Top plate of a glue-free wooden model rover. It closes the body and carries the fittings on top. 30,000 a year, for indoor use.

x is measured from the middle, y rearwards from the driven axle. All mating plates are 2 mm thick, ±0.1.
- Body sides: inner faces at x ±22.5; notches 2 mm deep at y −40 to −32, −24 to −16, 9–17 and 24–32.
- Grille in front and lattice behind, between the sides: both lean inwards, and at the deck's height they reach y −48.0 and 35.7.
- Mast posts: centred on x −15.2 and −10.8, y −38 to −30. Posing the mast loads the pair with up to 32 N mm.
- Instrument box: sides at x 5 and 15, y −41.5 to −35.5; ends at x 8–12, y −46 to −44 and −33 to −31.
- Antenna cheeks: x 10.8 and 15.2, y 15.5–20.5.
- Rails: x −14.5 and −5.5, y 1–6 and 19–24.
- Two arches: feet at x 1.5–3.5 and 9.5–11.5, centred on y −12.5 and 6.5.
- 3 mm pins: (0, −19) and (11.5, −3).

The deck is mostly a pattern of holes whose places its fittings set. One laser cut in 2 mm plywood makes them all in the same pass, so they stay true to each other without drilling.

The plate runs from y −47.7 to 35.5. At the front that leaves 1.65 mm of wood ahead of the instrument's mortise, the thinnest edge on the plate. Between the two mast posts 2.3 mm remains.

Each mortise is 2.1 mm wide, so that the thickest sheet still enters, and has nibs on all four walls to take up the slack. The two pin holes are 2.98 mm with three nibs that bite 0.13 mm, because a plain hole would grip only if pin and hole were true to a few hundredths. Eight tabs drop into the sides' top notches, so the deck goes on after the sides, from above.

The model, in build123d:

```python
"""Deck."""

import math
from build123d import *

T = 2  # basswood ply
PLY_SPREAD = 0.1  # the sheets are sanded and graded to this, either way
GRIP = 0.06  # every slot is this much shorter than its tab is wide
NIB, NIB_WIDTH = 0.14, 0.8  # nibs on both walls crush 0.34 in all along a tab's width, and 0.14 if tab and slot each stray 0.1; across its thickness 0.18, and 0.08 on the thinnest sheet
GAP = 2 * PLY_SPREAD  # between plates that slide on each other
LEAD_IN = 0.3  # on tabs, pins and bores
PIN = 3  # wooden pivot pins
SEAT_GRIP, SEAT_NIBS, SEAT_BITE = 0.02, (0, 120, 240), 0.13  # a round seat is this much under size, and its nibs crush so deep
RIGHT_LEFT = (-1, 1)


def step(point, angle, along, across=0):
    """The point that lies so far along a direction, and so far to its left."""
    c, s = math.cos(math.radians(angle)), math.sin(math.radians(angle))
    return point[0] + along * c - across * s, point[1] + along * s + across * c


def heading(a, b):
    return math.degrees(math.atan2(b[1] - a[1], b[0] - a[0]))


HALF = 24.5  # to the outside of the sides
INSIDE = HALF - T
DECK_FRONT = -47.7
DECK_REAR = 35.5
DECK_TABS = [(-40, -32), (-24, -16), (9, 17), (24, 32)]
MAST_X = -13
MAST_Y = -34
POST_X, LINK_X, CAP_X = (k * (T + GAP) for k in (1, 2, 3))
POST_TAB = (-4, 4)
BOX_X = 10
BOX_HALF = 6
BOX_FRONT = -46
BOX_REAR = -31
BOX_SIDE_FOOT = (-41.5, -35.5)
BOX_END_FOOT = (-2, 2)
FRAME_X = -10
RAIL_X = 4.5
RAIL_FEET = [(1, 6), (19, 24)]
BLADE_AT = (0, -19)
REST_AT = (11.5, -3)
ARCH_X = 6.5
ARCH_YS = (-12.5, 6.5)
ARCH_RS = (5, 3)
ANTENNA_X = 13
ANTENNA_PIVOT = (18, 68)
ANTENNA_FOOT = (-2.5, 2.5)


def outline(points, radius=0, mode=Mode.ADD):
    face = Face(Wire.make_polygon([Vector(*p) for p in points]))
    add(face.fillet_2d(radius, face.vertices()) if radius else face, mode=mode)


def window(points, radius=0.4):
    outline(points, radius, Mode.SUBTRACT)


def flipped(points):
    return [(-x, y) for x, y in reversed(points)]


def both_halves(points):
    return points + [p for p in flipped(points) if p[0]]


def strip(xs, ys, mode=Mode.ADD):
    with Locations((sum(xs) / 2, sum(ys) / 2)):
        Rectangle(abs(xs[1] - xs[0]), abs(ys[1] - ys[0]), mode=mode)


def tight(span):
    return min(span) + GRIP / 2, max(span) - GRIP / 2


def ply(middle):
    return middle - T / 2, middle + T / 2


def roomy(span):
    """Wide enough for the thickest sheets."""
    spare = PLY_SPREAD * round(abs(span[1] - span[0]) / T) / 2
    return min(span) - spare, max(span) + spare


def nibbed(xs, ys, x_nib, y_nib=0):
    """The corners of a slot with a nib in the middle of its x walls, and of its y walls."""
    corners = [(max(xs), min(ys)), (max(xs), max(ys)), (min(xs), max(ys)), (min(xs), min(ys))]
    points = []
    for a, b, nib in zip(corners, corners[1:] + corners[:1], (x_nib, y_nib) * 2):
        wall = [(-NIB_WIDTH / 2, 0), (0, nib), (NIB_WIDTH / 2, 0)] if nib else []
        points += [a, *(step(a, heading(a, b), math.dist(a, b) / 2 + along, high) for along, high in wall)]
    return points


def gripping(span, walls):
    """A notch grips its tab's width. A mortise, one ply across, grips its thickness too."""
    if math.isclose(abs(walls[1] - walls[0]), T):
        return nibbed(tight(span), roomy(walls), NIB, NIB)
    return nibbed(tight(span), walls, NIB)


def slot_x(xs, ys, form=gripping):
    """A slot or notch that grips along x."""
    window(form(xs, ys), 0)


def slot_y(xs, ys, form=gripping):
    window([(x, y) for y, x in form(ys, xs)], 0)


def tenon(xs, ys):
    """A tab with its corners eased; it starts inside its plate."""
    octagon(abs(xs[1] - xs[0]), abs(ys[1] - ys[0]), LEAD_IN, (sum(xs) / 2, sum(ys) / 2))


def disc(at, radius):
    with Locations(at):
        Circle(radius)


def holes(diameter, *places):
    with Locations(*places or [(0, 0)]):
        Circle(diameter / 2, mode=Mode.SUBTRACT)


def pin_seats(diameter, *places, nibs=SEAT_NIBS):
    """Round holes whose nibs crush on a pin, peg or shaft."""
    for at in places or [(0, 0)]:
        holes(diameter - SEAT_GRIP, at)
        for nib in nibs:
            disc(step(at, nib, diameter / 2 - SEAT_BITE + NIB_WIDTH / 2), NIB_WIDTH / 2)


def panel_with_tabs(half, span, tabs):
    """A cross plate that lies between two sides, with tabs through both."""
    strip((-half, half), span)
    for tab in tabs:
        tenon((-half - T, half + T), tab)


def eight_corners(width, height, corner):
    x, y = width / 2, height / 2
    return both_halves([(x - corner, -y), (x, corner - y), (x, y - corner), (x - corner, y)])


def octagon(width, height, corner, at=(0, 0)):
    with Locations(at):
        outline(eight_corners(width, height, corner))


with BuildPart() as piece:
    with BuildSketch():
        panel_with_tabs(INSIDE, (DECK_FRONT, DECK_REAR), DECK_TABS)
        for s in RIGHT_LEFT:
            slot_y(ply(MAST_X + s * POST_X), [MAST_Y + y for y in POST_TAB])
            slot_y(ply(BOX_X + s * (BOX_HALF - T / 2)), BOX_SIDE_FOOT)
            slot_y(ply(ANTENNA_X + s * POST_X), [ANTENNA_PIVOT[0] + y for y in ANTENNA_FOOT])
            for foot in RAIL_FEET:
                slot_y(ply(FRAME_X + s * RAIL_X), foot)
            for y in ARCH_YS:
                slot_x([ARCH_X + s * r for r in ARCH_RS], ply(y))
        slot_x([BOX_X + x for x in BOX_END_FOOT], (BOX_FRONT, BOX_FRONT + T))
        slot_x([BOX_X + x for x in BOX_END_FOOT], (BOX_REAR - T, BOX_REAR))
        pin_seats(PIN, BLADE_AT, REST_AT)
    extrude(amount=T)

result = piece.part
```
